This part joins the two drives of a robot's right thumb: one swings the whole thumb across the palm, the other bends it.
- Datum: the middle of the swing axis. The swing drive's steel tongue, 6 × 6 mm, points outward and ends at 19 mm, with a 2 mm cross hole at 14.5 mm.
- The thumb's knuckle lies 54 mm outward and 32 mm toward the fingers. Its axis is square to both the tongue and the swing axis.
- The bending drive's case is 15 mm wide, 14 mm deep and reaches 40 mm back from the knuckle, leaning 50° from the tongue's line. It has a 3 mm cross hole at 31 mm; its two leads, each 1 mm thick, leave at 24 mm, on the side to which the thumb bends.
- Along the swing axis the palm leaves 16 mm toward the fingers and 13 mm toward the wrist.
- Each drive stalls at 1.2 N m. The swing is 85°.
- One per robot, 20 a year.

Two drives at an odd angle need two sockets in one body. Sintered PA12 makes that in one piece, where a mill would need tilted set-ups.

The first socket is a block 22 × 21 mm round the tongue, which fits the palm's room with at least 2 mm to spare on each side. Its square hole is 6.24 mm wide and grips the last 9.5 mm of the tongue. Stalled, the swing drive presses the nylon with 6 × 1,200 / (6 × 9.5²) = 13 N/mm². A 2 mm spring pin keeps the block on.

The second is a sleeve, 23 × 26 mm outside and 33 mm long, closed at its inner end by 2.8 mm. Its walls are at least 3.6 mm thick. It starts 10 mm from the knuckle, so the joint stays free. The drive slides in, and a 3 mm pin through its cross hole holds it. The leads stand out through a slot 3 mm wide, which runs right through the wall from the sleeve's open mouth to their place on the drive. They couldn't reach a mere side hole: while the drive slides in, they would have to pass 14 mm of sleeve between drive and wall, where the play is 0.24 mm and each lead is 1 mm thick. The slot ends 4 mm short of the pin's hole.

The model, in FreeCAD:

```python
"""Thumb base right."""

import FreeCAD as App
import Part
from FreeCAD import Vector

X = Vector(1, 0, 0)
Y = Vector(0, 1, 0)
Z = Vector(0, 0, 1)

FAR = 400  # past any piece
FINGER_HALF = 7.5
KNUCKLE = 7
TONGUE = 3
SOCKET_PLAY = 0.12
DRIVE_LENGTH, DRIVE_PEG, TONGUE_END, TONGUE_PIN = 40, 31, -19, -14.5
FINGER_PIN = 2
THUMB_KNUCKLE = (54, -32)
THUMB_DROP = 50
BACK_PLATE_Y = KNUCKLE + 2 * SOCKET_PLAY
THUMB_LEAD = 24


def block(x0, x1, y0, y1, z0, z1, radius=0):
    """A box between these bounds, with its upright edges rounded."""
    box = Part.makeBox(x1 - x0, y1 - y0, z1 - z0, Vector(x0, y0, z0))
    if radius:
        box = box.makeFillet(radius, [e for e in box.Edges if e.BoundBox.ZLength > 1])
    return box


def thumb_knuckle(side):
    """In the frame of the swing's tongue: the thumb drops toward the fingers, and bends the same way."""
    out, down = THUMB_KNUCKLE
    turn = App.Rotation(Y, side * THUMB_DROP) * App.Rotation(Z, -side * 90)
    return App.Placement(Vector(side * down, 0, -out), turn)


def tongue_socket():
    half = TONGUE + SOCKET_PLAY
    socket = block(-half, half, -half, half, TONGUE_END, 0)
    pin = Part.makeCylinder(FINGER_PIN / 2, 2 * FAR, Vector(-FAR, 0, TONGUE_PIN), X)
    return socket.fuse(pin)


def drive_room():
    half = FINGER_HALF + SOCKET_PLAY
    return block(-half, half, -KNUCKLE, BACK_PLATE_Y, -2 * KNUCKLE, DRIVE_LENGTH + 0.2)


side = -1

at = thumb_knuckle(side).toMatrix()

base = block(-11, 11, -10.5, 10.5, -24, -KNUCKLE - 2.5, 6)
sleeve = block(-11.5, 11.5, -13, 13, KNUCKLE + 3, DRIVE_LENGTH + 3, 7)
base = base.fuse(sleeve.transformed(at)).removeSplitter()

base = base.cut(drive_room().transformed(at))
base = base.cut(tongue_socket())

peg = Part.makeCylinder(1.5, 28, Vector(0, -14, DRIVE_PEG), Y)
base = base.cut(peg.transformed(at))

# the leads' slot, open to the sleeve's mouth
slot = block(-1.5, 1.5, -14, 0, 0, THUMB_LEAD)
slot = slot.fuse(Part.makeCylinder(1.5, 14, Vector(0, -14, THUMB_LEAD), Y))
base = base.cut(slot.transformed(at))

result = base.removeSplitter()
Part.show(result)
```
